With a right half, this piece forms a hollow column that leads balls of up to 40.6 mm from a feeder to a swinging yoke. Distances are ahead of the feeder's shaft, heights above the table. Balls enter level at 85.6, 64 high, and leave level, 230 high. The yoke turns 20° each way at 208.5, in flanged bushes (10 mm body) on faces 204.7 and 255.5 high, and sweeps back to 199. The base's front is at 105; its pocket takes 24.5 each side of the middle, a slot behind its front wall, from 96.6 to 100.6, takes ribs up to 27.4 out, and an M5 thumb screw stands 33 out at 92, on a face 99 high. A 12 mm harness neck leaves the back 226 high. On top sit a cover with hooks 14 out, from 175 to 213, and its servo, 12.2 wide. A ball sensor, 7 x 10.2 x 5.8, looks into the upper bend. The bushes carry 6.3 N each sideways, the thumb screw up to 80. Make 20,000 a year.

The ball's way bends twice, and only a split along its middle plane lets a mould form both bends without loose cores. So this is half a column, in ABS with 2 mm walls.

- The way is 44.4 mm wide at the split. A V groove outside makes a ridge inside, 21.5 from the middle, which guides the ball's side. A 1.2 mm rib carries that rail on through the upper bend.
- A shallow V track on that bend's outer wall, 1.1 deep, centres the pushing ball, so that the ball ahead doesn't wedge under the turned yoke's roof.
- Half-round seats trap the bushes when the halves close.
- A spigot drops into the base, and a slotted ear lies under the thumb screw.
- Seven bosses take the screws that come through the right half. Five have spigots 1.2 mm proud, which line up the halves.
- The foot reaches the table 192 ahead, so the column also props the machine.

The part in build123d (millimetres):

```python
"""Column left. X runs backward from the feeder's shaft, so that distances ahead are negative; Y is the height above the table, and Z runs out to the side from the split. Names such as PAN_Y and AXIS_Z, and the pairs (y, z), follow the whole machine, whose y is X here and whose z is Y."""

import functools
import math
from build123d import *

THIN = 2.0  # wall of the column
DRAFT = 1.0
RIB_DRAFT = 0.5
CORE_DRAFT = 0.8
SCREW_PILOT, SCREW_CLEAR, SCREW_BOSS, SCREW_WELL = 2.4, 3.2, 5.8, 6.0  # for 2.9 thread-forming screws
CHANNEL = 44.4  # clear width of the ball's way
NOSE_TOP = 99
THUMB_AT = (33, -92)
FLOOR = 42
COLUMN_FRONT, COLUMN_REAR, COLUMN_BACK = -197.6, -146, -143
COLUMN_HEEL, HEEL_TOP, HEEL_R = -105.3, 102, 36
TOE, TOE_TOP, COLUMN_ROUND = -192, 24, 2
THROAT, LIP = 166, 186.5
WINDOW_FRONT, WINDOW_LOW, WINDOW_HIGH = -217, 204.7, 255.5
TOP_FRONT, TOP_REAR, TOP_SHOULDER = (-222.5, 294), (-157.5, 298), 260
WAIST_HALF, WAIST_SPREAD, WINDOW_HALF, WINDOW_SPREAD, FLARE = 25, 0.09, 31, -0.04, (172, 208)
TOP_HALF = (24.6, 17.5)  # front, rear
SOLE_CHAMFER, SOLE_CREASE = 9.5, 37
GROOVE_FLOOR, GROOVE_TOP, GROOVE_HALF, GROOVE_LEAN = 23.5, (-181, 206), (19, 14.5), 15  # the V groove's ridge is the ball's side rail
GROOVE_FLARE, GROOVE_TILT = (22, 17), 8  # its width behind and before the ridge at its top, and the slant of that end
RISER, LOW_BEND, HIGH_BEND = -172, 73, 40  # the queue's middle line
RAIL_R, RAIL_T, RAIL_START = 41, 1.2, 6  # a rib carries the side rail on through the high bend
TRACK_V, TRACK_DEEP, TRACK_EDGE = 12, 1.1, 1.2  # V track on the high bend's outer wall: slope and depth of a flank, and the wall left at the seam
TRACK_START, TRACK_FULL, TRACK_END = 6.5, 14, 42  # degrees round the bend: it grows out of the wall, and ends short of the sensor
MOUTH_Z = FLOOR + CHANNEL / 2 - 0.2
SPIGOT_END, SPIGOT_HALF = -85.6, 24.2
EAR_HALF = 39
COLUMN_SCREWS = [(-161, 290), (-210, 268.5), (-208, 193.3), (-147.8, 201), (-191, 101), (-112, 95), (-173.5, 29.5)]
COLUMN_SCREW_SEAT = 13
NOTCH_W, LIP_NOTCHES, NECK_NOTCHES, TOE_NOTCHES, HEEL_NOTCHES = 3.6, (173, 178), range(173, 194, 5), range(188, 198, 3), range(192, 223, 6)
LID_T = 1.8
LID_SLOT = (-213, -163.7)
LID_HALF = 14
GROMMET_Z = 226
GROMMET_HOLE = 12
SENSOR_ANGLE = 48
SENSOR_R = 66.4
SENSOR_BODY = (7, 10.2, 5.8)
PAN_Y = -208.5
AXIS_Z = 230
PAN_RANGE = 20
YOKE_HALF = 24
BUSH = (8, 10, 4, 15, 1)  # flanged plain bush 8 x 10 x 4: bore, outside, length, flange, its thickness
MODULE = 0.8
PINION_TEETH = 17
SECTOR_TEETH = 60
SERVO_Y, SERVO_Z = PAN_Y + MODULE * (PINION_TEETH + SECTOR_TEETH) / 2, 275.4
SERVO_CASE = (22.8, 12.2, 22.7)
CUT = Mode.SUBTRACT


def sin(angle):
    return math.sin(math.radians(angle))


def cos(angle):
    return math.cos(math.radians(angle))


def tan(angle):
    return math.tan(math.radians(angle))


def polar(r, angle, about=(0, 0)):
    return about[0] + r * cos(angle), about[1] + r * sin(angle)


def level(z):
    return Plane.XY.offset(z)


def under(z):
    """The plane at z seen from below: its y is the piece's -y."""
    return Plane((0, 0, z), x_dir=(1, 0, 0), z_dir=(0, 0, -1))


class Post(BasePartObject):
    """A round post or hole along z: d across at z0, and narrower by its draft at z1."""

    def __init__(self, d, z0, z1, draft=RIB_DRAFT, mode=Mode.ADD):
        plane, length = (level if z1 > z0 else under)(z0), abs(z1 - z0)
        solid = Solid.make_cone(d / 2, d / 2 - length * tan(draft), length, plane) if draft else Solid.make_cylinder(d / 2, length, plane)
        super().__init__(solid, mode=mode)


class Blade(BasePartObject):
    """A rib or slot along z: long x wide at z0, and smaller by its draft at z1."""

    def __init__(self, long, wide, z0, z1, draft=RIB_DRAFT, turn=0, mode=Mode.ADD):
        less, length = abs(z1 - z0) * tan(draft), abs(z1 - z0)
        way = 1 if z1 > z0 else -1
        plane = Plane((-long / 2, way * wide / 2, z0), x_dir=(1, 0, 0), z_dir=(0, -way, 0))
        solid = Solid.make_wedge(long, length, wide, less, less, long - less, wide - less, plane)
        super().__init__(solid, rotation=(0, 0, turn), mode=mode)


class Slab(BasePartObject):
    """A plan extruded from z0 to z1, and smaller by its draft at z1."""

    def __init__(self, plan, z0, z1, draft=RIB_DRAFT, mode=Mode.ADD):
        plane = (level if z1 > z0 else under)(z0)
        prisms = [Solid.extrude(face.moved(Pos(0, 0, z0)), (0, 0, z1 - z0)) for face in plan.faces()]
        solids = [prism.draft([face for face in prism.faces() if abs(face.normal_at().Z) < 0.5], plane, draft) if draft else prism for prism in prisms]
        super().__init__(Part(solids), mode=mode)


class Span(BaseSketchObject):
    """A rectangle between two corners."""

    def __init__(self, x0, y0, x1, y1, mode=Mode.ADD):
        x0, x1, y0, y1 = *sorted((x0, x1)), *sorted((y0, y1))
        super().__init__(Face(Wire.make_polygon([(x0, y0), (x1, y0), (x1, y1), (x0, y1)])), mode=mode)


class Fan(BaseSketchObject):
    """The part of a ring from radius r0 to r1 that lies between two angles."""

    def __init__(self, r0, r1, a0, a1, about=(0, 0), mode=Mode.ADD):
        outer, inner = ([polar(r, a, about) for a in (a0, (a0 + a1) / 2, a1)] for r in (r1, r0))
        rim = [Edge.make_line(inner[0], outer[0]), Edge.make_three_point_arc(*outer), Edge.make_line(outer[2], inner[2])]
        super().__init__(Face(Wire(rim + [Edge.make_three_point_arc(*inner[::-1])] if r0 else rim)), mode=mode)


def corner(sketch, point):
    return sketch.vertices().sort_by_distance((*point, 0))[0]


HOOK_Y, HOOK_T, HOOK_HALF = -99.2, 2, 27  # ribs of the column's spigot behind the front wall
LOW_CENTRE = (RISER + LOW_BEND, MOUTH_Z + LOW_BEND)
HIGH_CENTRE = (RISER - HIGH_BEND, AXIS_Z - HIGH_BEND)
BEND_WALL_R = HIGH_BEND + CHANNEL / 2
TOP_SLOPE = math.degrees(math.atan2(TOP_REAR[1] - TOP_FRONT[1], TOP_REAR[0] - TOP_FRONT[0]))
DEEP_SCREWS = [COLUMN_SCREWS[3], COLUMN_SCREWS[5]]
COLUMN_SPIGOTS = [at for at in COLUMN_SCREWS if at not in DEEP_SCREWS]
SENSOR_AT = polar(SENSOR_R, SENSOR_ANGLE, HIGH_CENTRE)


def top_height(y):
    """The height of the top cover's upper face."""
    return TOP_FRONT[1] + (y - TOP_FRONT[0]) * tan(TOP_SLOPE)


def waist_half(y):
    return WAIST_HALF + (y - COLUMN_FRONT) * WAIST_SPREAD


def side_half(y, z):
    """Half the column's width: its side twists from the waist, wide at the rear, to the window, wide at the front."""
    t = min(max((z - FLARE[0]) / (FLARE[1] - FLARE[0]), 0), 1)
    return waist_half(y) + (WINDOW_HALF + (y - WINDOW_FRONT) * WINDOW_SPREAD - waist_half(y)) * t * t * (3 - 2 * t)


def facet_half(y, z):
    """Half the column's width where it leans in toward the top cover."""
    top = TOP_HALF[0] + (TOP_HALF[1] - TOP_HALF[0]) * (y - TOP_FRONT[0]) / (TOP_REAR[0] - TOP_FRONT[0])
    return top + (side_half(y, TOP_SHOULDER) - top) * (top_height(y) - z) / (top_height(y) - TOP_SHOULDER + 2)


def sole_half(y, z):
    return waist_half(y) - SOLE_CHAMFER * (1 - z / SOLE_CREASE)


def side_loft(half, heights, inset, other):
    """The solid between a side surface and the plane Z = other."""
    front, rear = TOP_FRONT[0] - 8, SPIGOT_END - 8
    return Solid.make_loft([Wire.make_polygon([(front, z, other), (rear, z, other), (rear, z, half(rear, z) - inset), (front, z, half(front, z) - inset)]) for z in heights])


def groove(inset):
    """The V groove that follows the queue up each side."""
    rows = [(polar(LOW_BEND, a, LOW_CENTRE), a, 2 * [GROOVE_HALF[1] + (GROOVE_HALF[0] - GROOVE_HALF[1]) * (a - 180) / 90]) for a in (263.5 + 2 * inset, 250, 236, 222, 208, 194, 180)]
    rows += [((RISER, z), 180, 2 * [GROOVE_HALF[1]]) for z in (154, 170)]
    rows += [((RISER - 2, 186), 180, (GROOVE_HALF[1] + 2, GROOVE_HALF[1])), ((GROOVE_TOP[0] - 0.5 * inset, GROOVE_TOP[1] + inset), 180 + GROOVE_TILT, GROOVE_FLARE)]
    wires = []
    for at, angle, halves in rows:
        rims = [(*polar(1.4 * side * half, angle, at), GROOVE_FLOOR - inset + 1.4 * (side_half(*polar(side * half, angle, at)) - GROOVE_FLOOR)) for side, half in zip((-1, 1), halves)]
        lean = {0: 1, len(rows) - 1: -1}.get(len(wires), 0) * tan(GROOVE_LEAN)  # its ends slope up to the side
        section = [(*at, GROOVE_FLOOR - inset), rims[0], (*rims[0][:2], 40), (*rims[1][:2], 40), rims[1]]
        wires.append(Wire.make_polygon([(*polar(lean * (z - 33), angle + 90, (y, high)), z) for y, high, z in section]))
    return Solid.make_loft(wires)


@functools.cache
def column_side(inset):
    """All that lies within the column's sculpted side, or that much below it."""
    with BuildPart() as side:
        add(side_loft(side_half, range(-8, 310, 12), inset, -6))
        add(side_loft(facet_half, (TOP_SHOULDER - 15, TOP_REAR[1] + 10), inset, 60), mode=CUT)
        add(side_loft(sole_half, (-12, SOLE_CREASE + 12), inset, 60), mode=CUT)
        add(groove(inset), mode=CUT)
    return side.part


def column_outline(inset=0):
    heel = COLUMN_HEEL + HEEL_TOP * tan(DRAFT)
    drop = (0, -LID_T)
    with BuildSketch() as outline:
        with BuildLine():
            Polyline((COLUMN_REAR + HEEL_R, HEEL_TOP), (heel, HEEL_TOP), (COLUMN_HEEL, 0), (TOE, 0), (COLUMN_FRONT, TOE_TOP), (COLUMN_FRONT, THROAT))
            TangentArc((COLUMN_FRONT, THROAT), (WINDOW_FRONT, LIP), tangent=(0, 1))
            Polyline((WINDOW_FRONT, LIP), (WINDOW_FRONT, WINDOW_HIGH), Vector(TOP_FRONT) + drop, Vector(TOP_REAR) + drop, (COLUMN_BACK, TOP_SHOULDER), (COLUMN_BACK, WINDOW_LOW - 8), (COLUMN_REAR, THROAT), (COLUMN_REAR, HEEL_TOP + HEEL_R))
            RadiusArc((COLUMN_REAR, HEEL_TOP + HEEL_R), (COLUMN_REAR + HEEL_R, HEEL_TOP), -HEEL_R)
        make_face()
        fillet([corner(outline, p) for p in ((COLUMN_BACK, TOP_SHOULDER), (COLUMN_BACK, WINDOW_LOW - 8), (COLUMN_REAR, THROAT))], 40)
        if inset:
            offset(amount=-inset, kind=Kind.INTERSECTION)
    return outline.sketch


def channel_plan(more):
    half = CHANNEL / 2 + more
    with BuildSketch() as band:
        Span(LOW_CENTRE[0], MOUTH_Z - half, SPIGOT_END + 5, MOUTH_Z + half)
        Fan(LOW_BEND - half, LOW_BEND + half, 180, 270, LOW_CENTRE)
        Span(RISER - half, LOW_CENTRE[1], RISER + half, HIGH_CENTRE[1])
        Fan(HIGH_BEND - half, HIGH_BEND + half, 0, 90, HIGH_CENTRE)
    return band.sketch


SWEEP = PAN_Y + YOKE_HALF * sin(PAN_RANGE + 2) + 0.5  # how far back the yoke's sides swing


def window_plan():
    with BuildSketch() as window:
        Span(WINDOW_FRONT - 10, WINDOW_LOW, SWEEP + 1, WINDOW_HIGH)
    return window.sketch


def column_rooms():
    """The hollows of a half, seen from the parting: ball channel with drive space, toe, heel and lip."""
    inner, way, walled = column_outline(THIN), channel_plan(0), channel_plan(THIN - 0.2)
    top, _, _, neck, toe, heel, _ = COLUMN_SCREWS
    with BuildSketch() as notches:  # where the channel's walls run into the outer walls, only fins guide the ball
        for angle in TOE_NOTCHES:
            Fan(LOW_BEND, 2 * LOW_BEND, angle, angle + 2.1, LOW_CENTRE)
        for angle in HEEL_NOTCHES:
            Fan(HEEL_R, LOW_BEND, angle, angle + 4.2, LOW_CENTRE)
        for z in LIP_NOTCHES:
            Span(WINDOW_FRONT, z, RISER, z + NOTCH_W)
        for z in NECK_NOTCHES:
            Span(RISER, z, COLUMN_BACK, z + NOTCH_W)
        add(inner, mode=Mode.INTERSECT)
    with BuildSketch() as beside:
        add(inner)
        add(walled, mode=CUT)
        Fan(BEND_WALL_R + TRACK_EDGE, BEND_WALL_R + THIN, TRACK_START, TRACK_END, HIGH_CENTRE)  # keeps the wall even behind the V track
        Span(WINDOW_FRONT, toe[1] - 2.8, RISER, LIP_NOTCHES[-1] + NOTCH_W + 1.4, mode=CUT)
        Span(RISER, LOW_CENTRE[1], COLUMN_BACK, neck[1] + 3.6, mode=CUT)
        Fan(HEEL_R, LOW_BEND, 180, HEEL_NOTCHES[-1] + 5.6, LOW_CENTRE, mode=CUT)
        Span(WINDOW_FRONT - 1, WINDOW_LOW - 3, SWEEP, WINDOW_HIGH + 2.8, mode=CUT)  # shelves for the pan bushes
        Polygon((top[0] - 2.4, top[1]), (top[0], top[1] - 2.6), (top[0] + 8, top[1] - 1), (top[0] + 8, top[1] + 8), (top[0] - 2.4, top[1] + 8), align=None, mode=CUT)  # webs that tie the bosses to the walls
        Span(heel[0] - 2.2, heel[1], heel[0] + 2.2, heel[1] + 8, mode=CUT)
        Span(heel[0] - 2.9, heel[1] - 8, heel[0] + 1.2, heel[1], mode=CUT)
    with BuildSketch() as rooms:
        add(way)
        Span(COLUMN_HEEL - THIN + 1, 0, 0, HEEL_TOP, mode=CUT)
        add(beside.sketch)
        add(notches.sketch)
    return [face for face in rooms.faces() if face.area > 20]


def column_openings():
    """The mouth, the slot for the top cover's hooks and the harness's hole."""
    with BuildPart() as openings:
        with BuildSketch():
            Span(COLUMN_HEEL - 4, MOUTH_Z - CHANNEL / 2, SPIGOT_END + 5, MOUTH_Z + CHANNEL / 2)
        extrude(amount=SPIGOT_HALF - THIN, taper=RIB_DRAFT)
        with BuildSketch():
            Span(LID_SLOT[0], TOP_FRONT[1] - 6, LID_SLOT[1], TOP_REAR[1] + 1)
        extrude(amount=LID_HALF + 0.2, taper=RIB_DRAFT)
        with Locations(Location((COLUMN_BACK - 1, GROMMET_Z, 0), (0, 90, 0))):
            Cylinder(GROMMET_HOLE / 2, 6)
    return openings.part


def sensor_seat():
    """The ball sensor's pocket, and the window through which it looks into the channel."""
    deep, wide, thick = SENSOR_BODY
    with BuildPart() as seat:
        with Locations(Location(SENSOR_AT, SENSOR_ANGLE)):
            Blade(deep + 0.3, wide + 0.3, -0.5, thick / 2 + 0.05, DRAFT)
            with Locations((-deep / 2, 0)):
                Blade(4, wide - 2, -0.5, thick / 2 - 0.7, DRAFT)
    return seat.part


@functools.cache
def column_shell():
    """What both halves share."""
    outline, rooms, window, openings = column_outline(), column_rooms(), window_plan(), column_openings()
    outside, inside, seat = column_side(0), column_side(THIN), sensor_seat()
    with BuildPart() as hollow:
        for room in rooms:
            Slab(room, 0, 36, CORE_DRAFT)
        Slab(window, 0, 36)
        add(inside, mode=Mode.INTERSECT)
    with BuildPart() as shell:
        Slab(outline, 0, 36)
        add(outside, mode=Mode.INTERSECT)
        walls = shell.faces().filter_by(lambda face: face.geom_type != GeomType.BSPLINE and abs(face.normal_at().Z) < 0.05)
        rims = walls.edges().filter_by(lambda edge: edge.bounding_box().min.Z > 5)
        fillet(rims.filter_by(lambda edge: edge.center().X < TOE and SOLE_CREASE < edge.center().Y < LIP), COLUMN_ROUND)
        fillet(rims.filter_by(lambda edge: edge.center().X > TOP_REAR[0] and edge.center().Y > HEEL_TOP - 1), COLUMN_ROUND)
        with BuildSketch():  # spigot that drops into the base
            Span(COLUMN_HEEL - 1, FLOOR - THIN - 0.2, SPIGOT_END, HEEL_TOP)
        extrude(amount=SPIGOT_HALF, taper=RIB_DRAFT)
        with Locations((HOOK_Y, NOSE_TOP - 13)):
            Blade(HOOK_T + 0.1, 27, SPIGOT_HALF - 1, HOOK_HALF)
        with BuildSketch():  # ear under the thumb screw
            Span(COLUMN_HEEL + 1, NOSE_TOP - 0.25, SPIGOT_END, HEEL_TOP)
        extrude(amount=EAR_HALF, taper=RIB_DRAFT)
        with BuildSketch(Plane.XZ.offset(-HEEL_TOP - 1)):
            with Locations(THUMB_AT[::-1]):
                Circle(2.7)
                Polygon((-2.7, 0), (2.7, 0), (3, 10), (-3, 10), align=None)
        extrude(amount=5, mode=CUT)
        add(hollow.part, mode=CUT)
        with BuildSketch():
            Span(COLUMN_HEEL + 2, MOUTH_Z + CHANNEL / 2 + THIN, SPIGOT_END - THIN, NOSE_TOP)
        extrude(amount=SPIGOT_HALF - THIN, taper=RIB_DRAFT, mode=CUT)
        add(openings, mode=CUT)
        with Locations(Location((PAN_Y, AXIS_Z, 0), (90, 0, 0))):  # seats of the pan bushes
            Cylinder(BUSH[1] / 2, WINDOW_HIGH - WINDOW_LOW + 8, mode=CUT)
        add(seat, mode=CUT)
    return shell.part


def ball_track():
    """One flank of the V that centres the pushing ball, so that the ball ahead doesn't wedge under the turned yoke's roof."""
    crest, back = BEND_WALL_R - TRACK_DEEP, BEND_WALL_R + TRACK_EDGE / 2
    lead_in = [(crest, TRACK_FULL), (back, TRACK_FULL), (back, TRACK_START), (BEND_WALL_R, TRACK_START)]
    with BuildSketch() as plan:
        Fan(crest, back, TRACK_FULL, TRACK_END, HIGH_CENTRE)
        Polygon(*[polar(r, angle, HIGH_CENTRE) for r, angle in reversed(lead_in)], align=None)
    with BuildPart() as track:
        Slab(plan.sketch, 0, 36, -RIB_DRAFT)
        with Locations(HIGH_CENTRE):
            Post(2 * BEND_WALL_R, 0, CHANNEL / 2, TRACK_V, CUT)
    return track.part


def column_bosses(wells):
    seat, track = sensor_seat(), ball_track()
    with BuildSketch() as rail:
        Fan(RAIL_R - RAIL_T / 2, RAIL_R + RAIL_T / 2, RAIL_START, math.degrees(math.acos((SWEEP - HIGH_CENTRE[0]) / RAIL_R)), HIGH_CENTRE)
    with BuildPart() as bosses:
        Slab(rail.sketch, GROOVE_FLOOR - THIN + 0.1, 36, -RIB_DRAFT)
        add(track)
        with Locations(*COLUMN_SCREWS):
            Post(SCREW_BOSS + 0.4, 0, 36, -RIB_DRAFT)
            if wells:
                Post(SCREW_WELL + 2.2, COLUMN_SCREW_SEAT - THIN, 36, -RIB_DRAFT)
        with Locations(polar(SENSOR_R + 1.7, SENSOR_ANGLE, HIGH_CENTRE)):  # rib that the ball sensor lies in
            Blade(9.6, 1.8, 0, 36, -RIB_DRAFT, SENSOR_ANGLE)
        add(seat, mode=CUT)
        with Locations((SERVO_Y - 3, SERVO_Z + 3.5)):  # rib that bears on the servo's side and takes the pinion's thrust
            Blade(1.6, 18, SERVO_CASE[1] / 2 + 0.05, 36, -RIB_DRAFT)
        add(column_side(THIN / 2), mode=Mode.INTERSECT)
    return bosses.part


shell, bosses = column_shell(), column_bosses(False)
with BuildPart() as half:
    add(shell)
    add(bosses)
    for y, z in COLUMN_SPIGOTS:
        with Locations((y, z)):
            Post(4.2, 0.5, -1.2, 5)  # spigot that locates the other half
            Post(SCREW_PILOT + 0.1, -2, min(facet_half(y, z) - 2.5, sole_half(y, z) - 2.5, 21), mode=CUT)
    for y, z in DEEP_SCREWS:
        with Locations((y, z)):  # a stepped core reaches down to the side wall
            Post(SCREW_CLEAR + 0.2, 0, 5, mode=CUT)
            Post(SCREW_PILOT + 0.1, 5, min(side_half(y, z) - 3, 28), mode=CUT)
    with Locations(*COLUMN_SCREWS[1:3]):
        Post(4, 23, 36, -RIB_DRAFT, CUT)

result = half.part
```
